- Two identical pieces meet face to face in a breaker. They carry 3.125 A at 24 V AC and break overloads, up to some 30 A in a short circuit.
- One is welded on a 0.6 mm brass terminal, the other under a 0.1 mm bimetal blade. When closed, these two surfaces are 4.6 mm apart.
- Contact force: 0.85 N cold, 0.6 N at full load, 0.3 N just before the blade snaps.
- An insulating tab, 0.8 mm thick, is held back by the side of the upper piece. A spring pushes it there with 3.1 N, its lower face 0.15 mm above the joint. Friction is 0.15 to 0.45. The push should hardly change the contact force.
- When the blade lifts, the tab slides between the pieces.
- Room: a 4 mm wide terminal.
- 100,000 a year, two per breaker.

Low force and repeated arcs, of some 30 A at worst, call for silver-nickel, which keeps a low contact resistance and is in common use at such currents. The piece is small and round with sloped sides, so it is pressed from powder and sintered to shape.

Two pieces fill the 4.6 mm gap, so each is 2.3 mm high. The 3.2 mm diameter leaves 0.4 mm of terminal all round. The face is crowned by 0.08 mm, so the pieces meet near the middle even if the blade sits slightly askew.

The side does the latching. Upright, it would let friction drag on the blade; too flat, it would let the tab wedge the contacts apart. At 15° the slope is 0.27, inside the friction range, so lift and drag cancel near its middle; at 0.15 a lift of 0.11 times the push remains. The flank is straight, so the angle is the same wherever the tab touches.

With a push of 3.1 N that lift is 0.35 N, which is too much: alone it leaves 0.25 N at full load, and it beats the 0.3 N just before the snap, so a slippery tab would part the contacts early. The push also bends the blade up, for it acts 0.9 mm below the middle of the blade's bowed section, 12.5 mm from the blade's weld: 1.5 × 3.1 N × 0.9 / 12.5 takes another 0.33 N. Together that is 0.68 N, more than the 0.6 N at full load. So the spring's designer is asked to soften it from 3.1 N to 0.5 N with the tab held back: 0.25 mm wire in place of 0.4 mm, with 12 working coils, does it at the same outer diameter. Lift and bending then take 0.06 + 0.05 = 0.11 N at most, which leaves 0.49 N at full load and 0.19 N just before the snap. The flank stays at 15° and counts on that spring. At the same free length the spring still pushes with 0.28 N at the end of the tab's 3 mm stroke, ample for a button of about 1 g.

On the back a land 1.2 mm across stands 0.2 mm proud and gathers the welding current.

The part in FreeCAD (millimetres):

```python
"""Contact."""

from math import asin, cos, radians, sin, tan

import FreeCAD as App
import Part
from FreeCAD import Vector

CONTACT_D = 3.2
CONTACT_H = 2.3
CONTACT_FLANK = 15
CONTACT_CROWN = 0.08
WELD_D, WELD_H = 1.2, 0.2  # projection on the contact's back
CONTACT_FACE = CONTACT_D / 2 - (CONTACT_H - WELD_H - CONTACT_CROWN) * tan(radians(CONTACT_FLANK))

rim = Vector(CONTACT_FACE, 0, CONTACT_H - CONTACT_CROWN)
top = Vector(0, 0, CONTACT_H)

# crown: an arc centred on the axis, level at the top
crown_r = (CONTACT_FACE**2 + CONTACT_CROWN**2) / (2 * CONTACT_CROWN)
half = asin(CONTACT_FACE / crown_r) / 2
crown_mid = Vector(crown_r * sin(half), 0, CONTACT_H - crown_r * (1 - cos(half)))

outline = Part.makePolygon([
    top,
    Vector(0, 0, 0),
    Vector(WELD_D / 2, 0, 0),
    Vector(CONTACT_D / 2, 0, WELD_H),
    rim,
])
crown = Part.Arc(rim, crown_mid, top).toShape()
profile = Part.Face(Part.Wire(outline.Edges + [crown]))
contact = profile.revolve(Vector(0, 0, 0), Vector(0, 0, 1), 360)

result = contact
Part.show(result)
```
